A conical locking sleeve grips a turntable's shaft inside its adapter. It needs a ring that pushes it home evenly, with up to 195 kN, and stays in place for the table's life.

Datum: the adapter's top face, up positive. The sleeve lies in a Ø134 bore round a Ø120 shaft, and its top is at −6. The shaft ends at 0; cables rise out of it. The adapter has eight M10 threads on Ø166. Screw heads on a Ø220 circle round the ring reach inward to radius 101.

The ring's upper side also carries cable posts: eight M4 at radius 71 to 73, about midway between the M10s, and one M4 for an earth lug at radius 86. The ring must never bottom on the adapter. Dry, indoor use; 20 pieces a year.

Eight screws pull at radius 83 while the sleeve pushes back at about 63.5, so the ring tries to roll inside out. That sets its thickness. The moment across a section is 195,000 × 19.5 / 2π = 605,000 N·mm. Through a screw hole, 24.8 mm of width and 26 mm of height give 217 MPa. At 20 mm it would be 366 MPa, above the yield of normalised C45.

The ring is turned from C45. Its body is Ø192, which clears the neighbouring screw heads by 5 mm. The bore is Ø120.4, to pass the shaft.

A spigot of Ø133.8 reaches 8 mm down to the sleeve. The sleeve lies only 6 mm deep, so 2 mm stays open under the body and all the screw force goes into the sleeve. Nine blind M4 threads, 10 mm deep, take the cable posts and earth lug.

The model, in FreeCAD:

```python
"""Thrust ring. The adapter's top face, the datum, lies at z = 46 here; up is positive."""

import math

import FreeCAD as App
import Part
from FreeCAD import Vector

PITCH = {3: 0.5, 4: 0.7, 5: 0.8, 6: 1, 8: 1.25, 10: 1.5, 12: 1.75, 16: 2, 20: 2.5}  # ISO 261 coarse
CLEAR = {3: 3.4, 4: 4.5, 5: 5.5, 6: 6.6, 8: 9, 10: 11, 12: 13.5, 16: 18, 20: 22}  # ISO 273
DRILL_POINT = 140
EDGE = 0.5
WIDE_PLAY = 0.2


def tapped(m, depth):
    """Cutter for a blind tapped hole whose mouth is at the origin."""
    pitch = PITCH[m]
    run_out = 3 * pitch
    r = round(m - pitch, 1) / 2
    point = r / math.tan(math.radians(DRILL_POINT / 2))
    thread = Part.makeCylinder(m / 2, depth + 1, Vector(0, 0, -depth))
    drill = Part.makeCylinder(r, run_out, Vector(0, 0, -depth - run_out))
    tip = Part.makeCone(0, r, point, Vector(0, 0, -depth - run_out - point))
    return thread.fuse([drill, tip]).removeSplitter()


def bolted(m, depth):
    """Cutter for a through hole whose mouth is at the origin."""
    return Part.makeCylinder(CLEAR[m] / 2, depth + 2, Vector(0, 0, -depth - 1))


def polar(r, angle):
    return Vector(r * math.cos(math.radians(angle)), r * math.sin(math.radians(angle)), 0)


def circle(d, count):
    return [polar(d / 2, 360 * k / count) for k in range(count)]


USER_LINE = 13  # 40 x 0.34 mm2, PTFE
MOTOR_LINE = 7  # 4 x 0.75 + 2 x 0.14 mm2
ENCODER_LINE = 5  # 10 x 0.14 mm2
THIN_LINE = 3.5  # 4 x 0.14 mm2 for the lock switches, or an earth lead of 2.5 mm2
COUPLERS = {USER_LINE: ("User", 25, 100), MOTOR_LINE: ("Motor", 19, 90), ENCODER_LINE: ("Encoder", 14, 80), THIN_LINE: ("Switch", 10, 60)}
FAN_R = 70
WELL_LEADS = {"user": (USER_LINE, 80), "inner motor": (MOTOR_LINE, 125), "locks": (THIN_LINE, 170), "middle encoder": (ENCODER_LINE, 215),
              "right motor": (MOTOR_LINE, 260), "outer lock": (THIN_LINE, 305), "left motor": (MOTOR_LINE, 350), "inner encoder": (ENCODER_LINE, 35)}
CLIP_T = 1.2
CLIP_LEG = 8
WELL_EARTH = (86, 78)
EXPANDER, THRUST_D, THRUST_SPIGOT, THRUST_GAP, THRUST_T, THRUST_SCREWS = (120, 134, 24), 192, 8, 2, 26, circle(166, 8)
ADAPTER_L = 46
THRUST_Z = ADAPTER_L + THRUST_GAP


def clip_centre(d):
    """Where the cable lies in a P-clip whose screw is at the origin."""
    return Vector(-CLIP_LEG - d / 2, 0, CLIP_T + d / 2)


def fan_spot(line, angle):
    """Of the clip for a coupler that points away from a shaft's mouth."""
    spot = Vector(-clip_centre(COUPLERS[line][1]).x, FAN_R, 0)
    return App.Rotation(Vector(0, 0, 1), angle - 90).multVec(spot)


def fan_holes(leads, earth):
    return [*(fan_spot(*lead) for lead in leads.values()), polar(*earth)]


# The top face's x axis points along +y
THRUST_TOP = App.Placement(Vector(0, 0, THRUST_Z + THRUST_T), App.Rotation(Vector(0, 0, 1), 90))

spigot = Part.makeCylinder((EXPANDER[1] - WIDE_PLAY) / 2, THRUST_SPIGOT, Vector(0, 0, THRUST_Z - THRUST_SPIGOT))
flange = Part.makeCylinder(THRUST_D / 2, THRUST_T, Vector(0, 0, THRUST_Z))
bore = Part.makeCylinder((EXPANDER[0] + 2 * WIDE_PLAY) / 2, THRUST_SPIGOT + THRUST_T + 2, Vector(0, 0, THRUST_Z - THRUST_SPIGOT - 1))
ring = flange.fuse(spigot).removeSplitter().cut(bore)

# A lead-in on every outside corner, but not at the spigot's root
rims = [e for e in ring.Edges if isinstance(e.Curve, Part.Circle)
        and not (abs(e.CenterOfMass.z - THRUST_Z) < 0.01 and e.Curve.Radius < THRUST_D / 2 - 1)]
ring = ring.makeChamfer(EDGE, rims)

screw_hole = bolted(10, THRUST_T)
clip_hole = tapped(4, 10)
holes = [screw_hole.translated(THRUST_TOP.multVec(p)) for p in THRUST_SCREWS]
holes += [clip_hole.translated(THRUST_TOP.multVec(p)) for p in fan_holes(WELL_LEADS, WELL_EARTH)]

result = ring.cut(holes)
Part.show(result)
```
